Leads from the moving head of a desktop milling machine hang in a loop behind its crossbeam, and this part holds the clip from which the loop starts. It mounts on the head's flat steel back at two M3 threads, 12 mm apart on a level line; the beam's top is 30 mm below that line, the beam reaches 46 mm behind the head's back, and a hood on the beam reaches 68 mm, all passing underneath as the head travels 227 mm sideways. The clip needs a flat place and an M3 screw, holds a 6.4 mm bundle running front to back, and may be tugged with 20 N when the loop snags; 200 are needed a year for a dry workshop.

The bundle must start its drop behind the hood, so the clip's screw sits 74 mm behind the head, 6 mm past it. A folded strip does this in one piece. I laser-cut it from 3.04 mm mild steel, 22 mm wide, fold it once to an L and blacken it.

The short leg takes the two mounting screws. The long leg's underside lies 20 mm below them, which leaves 10 mm above the beam.

A 20 N tug at the clip bends the strip near the fold: 20 × 71 / (22 × 3.04² / 6) = 42 MPa, far below the yield of mild steel. The tip moves about 0.2 mm.

The clip's hole is tapped straight into the sheet, six turns of M3, so there is no nut to hold. It lies 4 mm off the centre line. The tip's corners are rounded to 3 mm, because leads hang beside them.

The model, in build123d:

```python
"""Loop arm. Screwed to the head's back, which is the plane y = 24.04; y runs to the rear, z up.

The mounting screws lie at z = 90, the beam's top at z = 60, the strip's centre line at x = -4.
"""

from math import radians, tan
from build123d import *

SHEET = 3.04
SHEET_R = 2.5
CLEAR = {3: 3.4, 4: 4.5, 5: 5.5}  # ISO 273 medium
FRAME_INSIDE = 21
FRAME_BACK = FRAME_INSIDE + SHEET
LOOP_ARM_X, LOOP_ARM_W, LOOP_ARM_L, LOOP_ARM_LOW, LOOP_ARM_HIGH = -4, 22, 80, 70, 96  # carries the head's leads over the beam
LOOP_ARM_HOLES, LOOP_ARM_CLIP = [(LOOP_ARM_X + x, 90) for x in (-6, 6)], (LOOP_ARM_X - 4, FRAME_BACK + LOOP_ARM_L - 6)
UP = (0, 0, 1)
REAR = (0, 1, 0)
LOW = (Align.CENTER, Align.CENTER, Align.MIN)
CUT = Mode.SUBTRACT


def frame(at, z_dir, x_dir=None):
    return Plane(at, x_dir=x_dir, z_dir=z_dir).location


def outline(*corners, on=Plane.XY):
    """A sketch through corners (u, v) or (u, v, radius)."""
    if sum(a[0] * b[1] - a[1] * b[0] for a, b in zip(corners, corners[1:] + corners[:1])) < 0:
        corners = corners[::-1]
    with BuildSketch(on) as sketch:
        Polygon(*[c[:2] for c in corners], align=None)
        for u, v, radius in (c for c in corners if len(c) == 3):
            fillet(sketch.vertices().sort_by_distance((u, v, 0))[0], radius)
    return sketch.sketch


def folded(path, t, r, on):
    """The section of a bent sheet that lies to the left of path."""
    points = [Vector(*p) for p in path]
    lefts = [Vector(0, 0, 1).cross((b - a).normalized()) for a, b in zip(points, points[1:])]
    near, far = [], []
    for p, a, b in zip(points, lefts[:1] + lefts, lefts + lefts[-1:]):
        q, turn = p + (a + b) * t / (1 + a.dot(b)), a.cross(b).Z
        radii = [(), ()] if abs(turn) < 1e-6 else [(r + t,), (r,)] if turn > 0 else [(r,), (r + t,)]
        near.append((p.X, p.Y, *radii[0]))
        far.append((q.X, q.Y, *radii[1]))
    return outline(*near, *far[::-1], on=on)


def holes(points, way, d, depth, point=False):
    """Holes of diameter d that run from each point along way; point: they end in a drill's cone."""
    with Locations(*[frame(p, way) for p in points]):
        Cylinder(d / 2, depth, align=LOW, mode=CUT)
        if point:
            with Locations((0, 0, depth)):
                Cone(d / 2, 0, d / 2 / tan(radians(59)), align=LOW, mode=CUT)


section = [(FRAME_BACK, LOOP_ARM_HIGH), (FRAME_BACK, LOOP_ARM_LOW), (FRAME_BACK + LOOP_ARM_L, LOOP_ARM_LOW)]
with BuildPart() as arm:
    extrude(folded(section, SHEET, SHEET_R, Plane.YZ.offset(LOOP_ARM_X)), LOOP_ARM_W / 2, both=True)
    fillet(arm.edges().filter_by(Axis.Z).group_by(Axis.Y)[-1], 3)
    holes([(x, FRAME_BACK, z) for x, z in LOOP_ARM_HOLES], REAR, CLEAR[3], SHEET)
    holes([(*LOOP_ARM_CLIP, LOOP_ARM_LOW)], UP, 3, SHEET)

result = arm.part
```
